When the breaker closes, a cam pushes a roller down, and the roller's pin pushes two links that drive the main shaft. Your part is the arm that guides the roller. It swings by 34° on a fixed axle of 15.95 mm, which is the datum. The roller's pin, 9.95 mm, lies 58 mm from it. The roller is 24 mm in diameter and 13.5 wide; the links stand outside the arm, 25.5 mm apart, and the axle's side stops are also 25.5 apart. The cam is 12 wide, in the roller's middle plane, and its rim sweeps to within 21 mm of the axle's centre.

The 1.9 kN of cam force goes almost straight into the links. What is left for the arm is a pull or push along its length, estimated at up to 1 kN. 10,000 strokes, greased; 1,200 arms a year.

The arm straddles its roller, so it is a fork. I cut it from C45 plate 30 thick and mill both faces to 25, which leaves 0.5 in all between links and stops; rolled plate of 25 can be 1 mm too thick and wouldn't go in. Then I ream both bores and mill the slot. A welded fork would need straightening before its bores lined up.

The slot is 14 wide, giving the roller 0.5 and the cam 2. It ends 14 from the axle, with corners rounded to 3.5, and leaves 6 mm of steel in front of the 16 mm bore. The hub's radius is also 14, but the slot's floor is flat, and where the cam's sides pass its rounded corners its edge stands 20 from the axle. The cam's rim clears that edge by just under 1, so nothing may be added there. At the roller the cheeks end at radius 11, which leaves 6 mm round the pin's hole.

Each cheek is 5.5 thick. Beside the pin's hole the two have 2 × 5.5 × 12 = 132 mm², and 1 kN puts only 8 N/mm² there. Stiffness and bearing width set the sizes, not strength.

The part in CadQuery (millimetres):

```python
"""Cam follower."""

from math import acos, cos, sin
import cadquery as cq

EYE_R = 11
PIN_D = 10
LEVER_W = 25
FORK_GAP = 14
FOLLOWER_R = 58
FORK_ROOT = (14, 3.5)
SPINDLE_D = 16
HUB_R = 14

# Two circles and the tangents between them, with the spindle and pin bores
spread = acos((HUB_R - EYE_R) / FOLLOWER_R)
c, s = cos(spread), sin(spread)

lever = (
    cq.Workplane("YZ")
    .workplane(offset=-LEVER_W / 2)
    .moveTo(HUB_R * c, HUB_R * s)
    .threePointArc((-HUB_R, 0), (HUB_R * c, -HUB_R * s))
    .lineTo(FOLLOWER_R + EYE_R * c, -EYE_R * s)
    .threePointArc((FOLLOWER_R + EYE_R, 0), (FOLLOWER_R + EYE_R * c, EYE_R * s))
    .close()
    .moveTo(0, 0)
    .circle(SPINDLE_D / 2)
    .moveTo(FOLLOWER_R, 0)
    .circle(PIN_D / 2)
    .extrude(LEVER_W)
)

# Fork gap, rounded at its root
root, root_r = FORK_ROOT
gap = (
    cq.Workplane("XY", origin=(0, root, 0))
    .box(FORK_GAP, FOLLOWER_R + 20 - root, 2 * HUB_R, centered=(True, False, True))
    .faces("<Y")
    .edges("|Z")
    .fillet(root_r)
)

result = lever.cut(gap)
```
